Background: the deck of a 5 t transfer cart lies on two long beams. Between them run cross members that hold up the deck plate and keep the long beams apart.

Requirements:
- The long beams' inner faces are 1,550 mm apart. They are 140 mm high, and their tops touch the deck's underside.
- The deck is 8 mm plate, welded on from above.
- A control drawer passes below one of the members; its lid is 148 mm under the deck's underside.
- Worst load: a rack set down hard puts two feet on one member, 18.4 kN each, 600 mm apart about its middle.
- Six positions use the same piece.
- Painted together with the frame; indoor use.
- Yearly need: 360.

Two feet of 18.4 kN, 300 mm each side of the middle, bend a member on a 1,550 mm span with 18.4 x (775 - 300) = 8.7 kN m.

A rectangular hollow section of 80 x 140 x 5 in S235 has a section modulus of about 74 cm³, so the stress is 118 MPa, half of yield, without counting the deck. Standing on its narrow side, it uses the full height of the long beams and leaves 8 mm above the drawer's lid. The 80 mm top also gives the deck a wide seat.

The section comes from stock. It is sawn square to 1,550 mm, and its upright walls are welded to the flat sides of the long beams, so it needs no end plates, holes or machining, and one saw stop serves all six.

The part in build123d (millimetres):

```python
"""Cross beam."""

from build123d import *

RIVET_NUT = (9, 10, 12, 5)
BEAM_H = 140
MAIN_W = 140
CROSS_W = 80
CROSS_WALL = 5
WHEEL_X = 845
MAIN_IN = WHEEL_X - MAIN_W / 2
X, Y, Z = Vector(1, 0, 0), Vector(0, 1, 0), Vector(0, 0, 1)


def at(point, z=Z, x=None):
    """A place whose z axis points along z."""
    return Plane(point, x_dir=x or (Y if abs(z.X) else X), z_dir=z).location


w = CROSS_W
h = BEAM_H
wall = CROSS_WALL
start = -MAIN_IN
end = MAIN_IN
taps = ()

with BuildPart() as part:
    with BuildSketch(Plane.XY.offset(start)):
        RectangleRounded(w, h, 2 * wall)
        RectangleRounded(w - 2 * wall, h - 2 * wall, wall, mode=Mode.SUBTRACT)
    extrude(amount=end - start)
    if taps:
        with Locations(*[at((w / 2, 0, z), X) for z in taps]):
            CounterSinkHole(RIVET_NUT[0] / 2, RIVET_NUT[1] / 2, wall, 90)

result = part.part
```
